An earthing handle turns one crank, and this link passes the motion to a second crank beside it. Both cranks have a radius of 40 and swing together from 45° on one side of straight down to 45° on the other.

The pivots are 367.5 apart at the same height. The crank pins are 9.9 across, with 6.4 of length for the link. In the link's own plane, a washer 28 across sits on one pivot's axis and a collar 24 across on the other's. The link must pass below both at either end of the swing.

The worst load comes when someone forces the blocked handle with 500 N: the link is then pushed endways with 6.9 kN. Indoors, 800 a year.

This is a strut, and buckling sets its shape. It is cut from 6 mm S355 plate, zinc plated, with both 10 mm eyes reamed.

A plain strip 22 wide would buckle at π² × 210 000 × 396 / 367.5² = 6.1 kN, below the 6.9 kN load. At 44 wide that doubles to 12 kN.

The full width cannot run to the ends. At the end of the swing the link's centre line is only 28.3 below a pivot, so the 28 washer leaves 14.3 beneath it. The ends therefore stay 22 wide, which clears the washer by 3.3, and the belly begins 53 from each pin, past washer and collar. The narrow ends bend little and cost only a few per cent: about 11.7 kN remains. Pressure on the pins is 6900 / (9.9 × 6) = 116 MPa.

The part in OpenSCAD (millimetres):

```openscad
// Cross link.

$fn = 96;

EARTH_AT = [167.5, 1325];
BELL_AT = [-200, EARTH_AT[1]];
LINK_T = 6;
LINK_W = 22;
LINK_BELLY = [44, 75];  // width, inset from each pin
PIN_D = 10;

length = norm(EARTH_AT - BELL_AT);
wide = LINK_BELLY[0];
inset = LINK_BELLY[1];
eps = 0.01;

// A round-ended arm or slot.
module limb(start, end, width) {
    hull()
        for (p = [start, end])
            translate(p) circle(d = width);
}

module holes(d, places, t) {
    for (p = places)
        translate([p[0], p[1], -eps])
            cylinder(d = d, h = t + 2 * eps);
}

difference() {
    linear_extrude(height = LINK_T)
        union() {
            limb([0, 0], [length, 0], LINK_W);
            limb([inset, 0], [length - inset, 0], wide);
        }
    holes(PIN_D, [[0, 0], [length, 0]], LINK_T);
}
```
